Rear half of a toy robot's torso, closing against the chest at y 0. z is from the floor, y to the rear.

**Limbs.** Pegs enter at the neck (18 diameter, vertical, wall at z 204) and at the shoulders (10, along x, at x ±43, z 181). Each has a flange 4 mm larger and, 6.8 inside the wall's face, an O-ring of 1.5 cord. That ring must hold a level arm, 6 mN m. The limbs must stay put while the chest is fitted. Two lugs on the neck's peg, 10 wide and reaching to x ±15.5 at z 199.85, must stop the head 30° to either side.

**Legs.** Sockets at x ±18.5, z 126 with their floor at y 9; tabs at x ±30, z 126 with their rear face at y 2.

**Chest.** Screw bosses at (±23, 196.5), top y −6, (±31, 167.5), top y −12, and, in front of the leg tabs, (±30, 126), top y −6.

**Inside.** A speaker, 29 x 6.5, at z 176; its clamp, a bridge screwed down at x ±20.5, z 176, with a 1 mm pad for the magnet; a board with holes at x ±20.5, z 160, back face y 9.5; a 1.1 mm aerial wire.

The battery pack below ends at z 117. Yearly need: 100,000.

Almost everything in the torso hangs on this half, so its posts and ribs all point at the joint and come out of one injection mould. It is ABS with 2 mm walls and a rebate for the chest's lip.

At each limb an inner rib is bored to the peg plus 2.5 mm. That squeezes the 1.5 mm cord by 0.25, or 17%, and the friction holds the pose. Two flared fingers on each rib reach 3 mm past the joint. The limb is pressed in between them and stays while the chest goes on. Two more ribs stop the neck's lugs at 30°.

Six tubes take the chest's screws from behind, and the two at the waist also clamp the leg tabs. Two posts stand in the hip sockets, so the back can be fixed to the legs first. The speaker drops into a ring 4 mm deep behind 19 holes of 2 mm. Two posts carry its clamp, at a height that presses the pad 0.3 mm onto the magnet. Five slotted ribs grip the aerial, and the hem stays at z 120, above the battery pack.

CAD program (CadQuery, mm):

```python
"""Torso back."""

import math
import cadquery as cq

SIDES = (-1, 1)
WALL = 2.0
DRAFT, RIB_DRAFT, ROOF = 1.0, 0.6, 2.0  # level faces fall away from the parting by ROOF degrees
LIP, LIP_PLAY = 1.2, 0.15  # stepped joint of two half shells
COVE = WALL / 2
ROOT = WALL / 4
BOSS_D, PILOT_D, SCREW_HOLE, WELL_D, WELL_WALL, WELL_FLOOR = 5.6, 2.15, 2.8, 5.6, 1.3, 1.8  # for 2.6 tapping screws
LEAD_D, COMB_SLOT, COMB_PITCH, COMB_DEPTH, COMB_T = 1.1, 1, 2.5, 3, 1.2  # 28 AWG leads, and the combs that pinch them
NECK_Z = 204
NECK_D = 18
NECK_TURN = 30
CHEST = ((146, 24, 15, 14), (151, 33, 22, 20), (157, 39, 27.5, 24), (164, 42.5, 30.5, 26), (171, 43, 32, 27), (182, 43, 31.5, 27), (192, 43, 28, 25.5), (199, 42, 22.5, 21.5), (203, 38, 17.5, 17.5), (205.5, 32, 11, 11), (206.5, 24, 3, 3))
BELLY = ((133, 27, 19, 18), (141, 31.5, 25, 21.5), (149, 33.5, 28, 23), (158, 34, 29, 22.5), (168, 32, 28.5, 21), (178, 27, 23, 17))
SKIRT = ((115, 32, 23, 22), (120, 38.5, 29, 28), (124.5, 42, 33, 31), (129, 40.5, 32, 30), (141, 31.5, 25, 22.5), (148, 24, 18, 16))
CHEST_FULL, BELLY_FULL, SKIRT_FULL = 0.8, 0.68, 0.78
HEM_Z, HEM_OPENING = 120, (36.3, 27.5, 26.6)  # the opening leaves a land on the hem's inner edge
YOKE = [(-19, NECK_Z), (19, NECK_Z), (36, 210), (36, 220), (-36, 220), (-36, 210)]  # the dip between the shoulders
FLAP_BACK = -30.2
WAIST_X, WAIST_Z, WAIST_Y = 30, 126, -6
TORSO_SCREWS = [*[(s * x, z, y) for x, z, y in ((23, 196.5, -6), (31, 167.5, -12)) for s in SIDES], *[(s * WAIST_X, WAIST_Z, WAIST_Y) for s in SIDES]]
HIP_SCREWS = [(s * 18.5, WAIST_Z) for s in SIDES]
HIP_Y = 9
SPEAKER_D, SPEAKER_H, SPEAKER_Y, SPEAKER_Z, SPEAKER_SEAT = 29, 6.5, 23, 176, 4
CLAMP_REACH = 20.5
CLAMP_PAD = 1
CLAMP_PRELOAD = 0.3
CLAMP_Y, CLAMP_SCREWS = SPEAKER_Y - SPEAKER_H - CLAMP_PAD + CLAMP_PRELOAD, [(s * CLAMP_REACH, SPEAKER_Z) for s in SIDES]
AERIAL_Y, AERIAL_COMBS = 14.5, [(-27.5, 182, 0), (-19, 143, 0), (0, 137, 90), (19, 143, 0), (27.5, 182, 0)]  # x, z, turn
WAIST_COVE = (0, 22, 142)  # a point on the fold between belly and skirt, which takes a radius at the back
RIB_ROOTS = [(0, 21, 196), (0, 19.5, 198.5), (37.5, 15.5, 181)]  # a point on each root of the back's ring ribs that takes a radius
GRILLE = ((5, 6), (10, 12))  # radius and number of holes in each ring
RX_Y = 9.5
RX_Z = 163
RX_HOLES = [(-20.5, -3), (20.5, -3)]
SHOULDER_X = 43
SHOULDER_Z = 181
SHOULDER_D = 10
PIVOT_PLAY = 0.3
LUG_W = 10
STOP_RIB = (8, 10.4)
RING_AT, RING_CORD, RING_SQUEEZE = 6.8, 1.5, 0.25  # the greased O-ring that holds a pose by friction
RING_RIB, RING_RIB_EDGE, JAW = 1.8, 3, 3  # the rib that squeezes it; the back's jaws reach past the parting


def tan(degrees):
    return math.tan(math.radians(degrees))


def plane(axis, at):
    """The sketch plane across an axis: (y, z) across X, (x, z) across Y, (x, y) across Z."""
    name, origin = {"X": ("YZ", (at, 0, 0)), "Y": ("XZ", (0, at, 0)), "Z": ("XY", (0, 0, at))}[axis]
    return cq.Plane.named(name, origin)


def rect(u, v, width, height):
    return [(u + a * width / 2, v + b * height / 2) for a, b in ((-1, -1), (1, -1), (1, 1), (-1, 1))]


def inset(points, by):
    """A polygon with all its sides moved inward."""
    ring = [cq.Vector(*p) for p in points]
    turn = math.copysign(1, sum(a.cross(b).z for a, b in zip(ring, ring[1:] + ring[:1])))
    moved = []
    for a, b, c in zip(ring[-1:] + ring[:-1], ring, ring[1:] + ring[:1]):
        m, n = (cq.Vector(0, 0, turn).cross(e).normalized() for e in (b - a, c - b))
        corner = b + (m + n) * (by / (1 + m.dot(n)))
        moved.append((corner.x, corner.y))
    return moved


def outline(points, axis, at):
    across = plane(axis, at)
    return cq.Wire.makePolygon([across.toWorldCoords(p) for p in points], close=True)


def prism(points, a, b, draft=DRAFT, axis="Y"):
    """A polygon drawn from a to b. It narrows by the draft, or widens if that is negative."""
    far = inset(points, abs(b - a) * tan(draft))
    return cq.Solid.makeLoft([outline(points, axis, a), outline(far, axis, b)], True)


def cone(at, a, b, d, draft=0, axis="Y"):
    """A round post of diameter d at a, drawn to b. It narrows by the draft, or widens if that is negative."""
    start, end = (plane(axis, s).toWorldCoords(at) for s in (a, b))
    length = abs(b - a)
    if draft:
        return cq.Solid.makeCone(d / 2, d / 2 - length * tan(draft), length, start, end - start)
    return cq.Solid.makeCylinder(d / 2, length, start, end - start)


def arch(row, full, past=0):
    """One half of a level section. full: 0.55 is an ellipse, 1 nearly square. It leans in from the parting, and may run on past it."""
    z, width, depth = row[0], row[1], row[3]
    lean = min(full * depth * tan(1.5), 0.1 * width)
    a, b, c, d = (cq.Vector(*p) for p in ((width, 0, z), (width - lean, full * depth, z), (full * width, depth, z), (0, depth, z)))
    ab, bc, cd = (p + (p - q) * past for p, q in ((a, b), (b, c), (c, d)))
    abc, bcd = (p + (p - q) * past for p, q in ((ab, bc), (bc, cd)))
    start = abc + (abc - bcd) * past
    end = cq.Vector(-start.x, start.y, z)
    leave, top = (bcd - start) * 6, (d - cd) * 6
    arrive = cq.Vector(leave.x, -leave.y, 0)
    return cq.Edge.makeSpline([start, d, end], tangents=[leave, top, arrive], parameters=[0, 0.5, 1], scale=False)


def closed(edge):
    return cq.Wire.assembleEdges([edge, cq.Edge.makeLine(edge.endPoint(), edge.startPoint())])


def distances(rows):
    return [math.hypot(b[0] - a[0], max(abs(v - u) for u, v in zip(a[1:], b[1:]))) for a, b in zip(rows, rows[1:])]


def traced(rows, steps=24):
    """Many rows on smooth curves that pass through the given ones and never overshoot them."""
    runs = distances(rows)
    rates = [[(v - u) / h for u, v in zip(a, b)] for a, b, h in zip(rows, rows[1:], runs)]
    slopes = [rates[0], *([2 * p * q / (p + q) if p * q > 0 else 0 for p, q in zip(a, b)] for a, b in zip(rates, rates[1:])), rates[-1]]
    fine = [[(1 + 2 * t) * (1 - t) ** 2 * a + t * (1 - t) ** 2 * h * p + t * t * (3 - 2 * t) * b + t * t * (t - 1) * h * q for a, b, p, q in zip(rows[k], rows[k + 1], slopes[k], slopes[k + 1])]
            for k, h in enumerate(runs) for t in (i / steps for i in range(steps))]
    return [*fine, list(rows[-1])]


def sampled(keys, rows, key):
    k = next((i for i in range(1, len(keys) - 1) if keys[i] > key), len(keys) - 1)
    t = (key - keys[k - 1]) / (keys[k] - keys[k - 1])
    return [a + (b - a) * t for a, b in zip(rows[k - 1], rows[k])]


def levels(rows, wall, count=18):
    """Evenly spaced rows of the surface that lies a wall's thickness inside the given rows."""
    fine = traced(rows)
    if wall:
        heights, low, high = [r[0] for r in fine], rows[0][0] + wall, rows[-1][0] - wall
        turns = [math.pi * k / 60 for k in range(61)]
        moved = []
        for z in (low + (high - low) * (1 - math.cos(math.pi * k / 150)) / 2 for k in range(151)):
            near = [(sampled(heights, fine, min(max(z + wall * math.cos(t), heights[0]), heights[-1])), wall * math.sin(t)) for t in turns]
            moved.append([z, *(max(min(r[i] - by for r, by in near), 1) for i in (1, 2, 3))])
        fine = moved
    run = [0]
    for step in distances(fine):
        run.append(run[-1] + step)
    return [sampled(run, fine, run[-1] * k / (count - 1)) for k in range(count)]


def body(rows, wall, full):
    """The back half of a smooth body, lofted through its rows. It reaches a little past the parting."""
    return cq.Solid.makeLoft([closed(arch(row, full, 0.06)) for row in levels(rows, wall)])


def corners(solid, points):
    """The edges of a symmetric body that pass nearest these points, on its left and its right."""
    edges = solid.edges().vals()
    spots = [cq.Vertex.makeVertex(s * x, y, z) for x, y, z in points for s in SIDES]
    return list({min(edges, key=lambda e: e.distance(spot)) for spot in spots})


def joined(first, *others):
    for other in others:
        first = first.fuse(other).clean()
    return first


def rooted(room, posts):
    """The room of a back half less these round posts, each with a radius where it stands on the curved wall."""
    return (
        cq.Workplane(obj=room.cut(*posts).clean())
        .faces("%CONE")
        .edges("%BSPLINE")
        .filter(lambda e: e.Length() > BOSS_D * 3 and e.positionAt(0.5).y > LIP + WALL)
        .fillet(ROOT)
        .val()
    )


def half_shell(skin, inside, posts):
    """A half shell: the skin less its room, with a rebate in the back. inside: bosses and ribs that stand on the wall; posts: those with a radius at the root."""
    front = cq.Solid.makeBox(400, 150, 500, cq.Vector(-200, -150, -100))
    outer, room = skin(0).cut(front).clean(), skin(WALL)
    step = cq.Workplane(obj=skin((WALL - LIP_PLAY) / 2).cut(front).clean()).faces("<Y").vals()
    rebate = [cq.Solid.extrudeLinear(f.translate(cq.Vector(0, -1, 0)), cq.Vector(0, 1 + LIP + LIP_PLAY, 0)) for f in step]
    room = rooted(room.fuse(*rebate).clean(), posts)
    return outer.cut(room.cut(*inside).clean()).clean()


def pilot(at, top, bottom):
    """The drafted hole in which a tapping screw forms its thread."""
    return cone(at, top, bottom, PILOT_D, RIB_DRAFT)


def boss(at, top, root):
    """A cored boss, from its top to where it meets a wall."""
    return cone(at, top, root, BOSS_D, -RIB_DRAFT).cut(pilot(at, top, root)).clean()


def well_walls(screws, to=45):
    """The tubes down which the screws go from behind."""
    return [cone((x, z), y, to, WELL_D + 2 * WELL_WALL, -RIB_DRAFT) for x, z, y in screws]


def well_ends(screws):
    """The ends of those tubes, where they reach across the parting."""
    return well_walls([s for s in screws if s[2] < 0], to=LIP)


def wells(screws):
    return [joined(cone((x, z), y + WELL_FLOOR, 45, WELL_D, -RIB_DRAFT), cone((x, z), y - 1, y + 3, SCREW_HOLE)) for x, z, y in screws]


def comb(at, top, root, turn=0):
    """A slotted rib that stands along y. A lead is pressed into its slot."""
    slot = prism(rect(0, 0, COMB_SLOT, 3 * COMB_T), top + COMB_DEPTH, top - 1, -RIB_DRAFT)
    rib = prism(rect(0, 0, 2 * COMB_PITCH - COMB_SLOT, COMB_T), top, root, -RIB_DRAFT)
    return rib.cut(slot).clean().moved(cq.Location((at[0], 0, at[1]), (0, 1, 0), turn))


def neck_seat():
    return cq.Plane(origin=(0, 0, NECK_Z), xDir=(1, 0, 0), normal=(0, 0, -1))


def shoulder_seat(side):
    return cq.Plane(origin=(side * SHOULDER_X, 0, SHOULDER_Z), xDir=(0, 0, -1), normal=(-side, 0, 0))


def journal(d):
    """The hole that a peg turns in: through the wall, and through the rib that squeezes its ring."""
    return [cone((0, 0), -1.5, 3, d + PIVOT_PLAY, axis="Z"), cone((0, 0), RING_AT - 1.5, RING_AT + 1.5, d + 2 * (RING_CORD - RING_SQUEEZE), axis="Z")]


def pivots():
    return [(neck_seat(), NECK_D), *[(shoulder_seat(side), SHOULDER_D) for side in SIDES]]


def journals():
    return [hole.moved(cq.Location(seat)) for seat, d in pivots() for hole in journal(d)]


def jaws():
    """Two flared fingers at each ring. They hold the limb in the torso's back while the chest goes on."""
    fingers = []
    for seat, d in pivots():
        r, edge, ahead = d / 2 + RING_CORD - RING_SQUEEZE, d / 2 + RING_CORD + RING_RIB_EDGE, -seat.yDir.y
        finger = [(r, 0), (r, 1.2), (r + 0.9, JAW), (edge - 0.1, JAW), (edge, 0)]
        for s in SIDES:
            solid = prism([(s * u, ahead * v) for u, v in finger], RING_AT - RING_RIB / 2, RING_AT + RING_RIB / 2, 0, axis="Z")
            fingers.append(solid.moved(cq.Location(seat)))
    return fingers


def under_hem():
    drop = tan(1.5)
    return prism([(FLAP_BACK, HEM_Z - FLAP_BACK * drop), (0, HEM_Z), (40, HEM_Z + 40 * drop), (40, 80), (FLAP_BACK, 80)], -60, 60, 0, axis="X")


def hem_opening():
    edge = arch((HEM_Z - 4, *HEM_OPENING), SKIRT_FULL, past=0.06)
    return cq.Solid.extrudeLinear(closed(edge), [], cq.Vector(0, 0, 7))


def torso_skin(wall):
    yoke = prism(inset(YOKE, -wall + 6 * tan(ROOF)), -6, 34, -ROOF)
    chest = body(CHEST, wall, CHEST_FULL).cut(yoke).clean()
    skin = joined(chest, body(BELLY, wall, BELLY_FULL), body(SKIRT, wall, SKIRT_FULL))
    return joined(skin, hem_opening()) if wall == WALL else skin.cut(under_hem()).clean()


def torso_ribs():
    """The ribs that squeeze the friction rings, and those that stop the neck's lugs."""
    edge = RING_CORD + RING_RIB_EDGE
    lug_face = [(x, x * tan(NECK_TURN) + LUG_W / 2 / math.cos(math.radians(NECK_TURN)) + 0.02) for x in STOP_RIB]
    stop = [*lug_face, (STOP_RIB[1] + 0.25, 30), (STOP_RIB[0] - 0.25, 30)]
    ribs = [prism(rect(0, NECK_Z - RING_AT, NECK_D + 2 * edge, RING_RIB), 0, 30, -RIB_DRAFT)]
    for s in SIDES:
        ribs.append(prism(rect(s * (SHOULDER_X - RING_AT), SHOULDER_Z, RING_RIB, SHOULDER_D + 2 * edge), 0, 34, -RIB_DRAFT))
        ribs.append(prism([(s * x, y) for x, y in stop], NECK_Z - RING_AT, NECK_Z, 0, axis="Z"))
    return ribs


def torso_back_screws():
    """The waist screws also pass through the two tabs on the legs."""
    return [(x, z, WALL if z == WAIST_Z else y) for x, z, y in TORSO_SCREWS]


speaker = (0, SPEAKER_Z)
mouth = SPEAKER_Y - SPEAKER_SEAT
seat = cone(speaker, mouth, 32, SPEAKER_D + 2.9, -DRAFT).cut(
    cone(speaker, SPEAKER_Y, mouth - 1, SPEAKER_D + 0.2, -DRAFT),
    cone(speaker, SPEAKER_Y - 1, 33, SPEAKER_D - 2, DRAFT),
).clean()
posts = [*[boss(at, CLAMP_Y, 32) for at in CLAMP_SCREWS], *[boss((x, RX_Z + z), RX_Y, 32) for x, z in RX_HOLES], *[boss(at, HIP_Y, 34) for at in HIP_SCREWS]]
tubes = well_walls(torso_back_screws())
combs = [comb((x, z), AERIAL_Y + LEAD_D / 2 - COMB_DEPTH, 32, turn) for x, z, turn in AERIAL_COMBS]

shell = half_shell(torso_skin, [*torso_ribs(), *tubes[-2:], *combs], [*tubes[:-2], seat, *posts])
shell = shell.fuse(*well_ends(torso_back_screws())).clean()
shell = shell.cut(*journals(), *wells(torso_back_screws())).clean()
shell = shell.fuse(*jaws()).clean()

part = cq.Workplane(obj=shell)
part = part.newObject(corners(part, RIB_ROOTS)).fillet(ROOT)
part = part.newObject(corners(part, [WAIST_COVE])).fillet(COVE)

# speaker grille
grille = cq.Workplane("XZ", origin=(0, SPEAKER_Y, SPEAKER_Z)).circle(1).extrude(-8)
for radius, count in GRILLE:
    ring = cq.Workplane("XZ", origin=(0, SPEAKER_Y, SPEAKER_Z)).polarArray(radius, 0, 360, count).circle(1).extrude(-8)
    grille = grille.union(ring)

result = part.cut(grille)
```
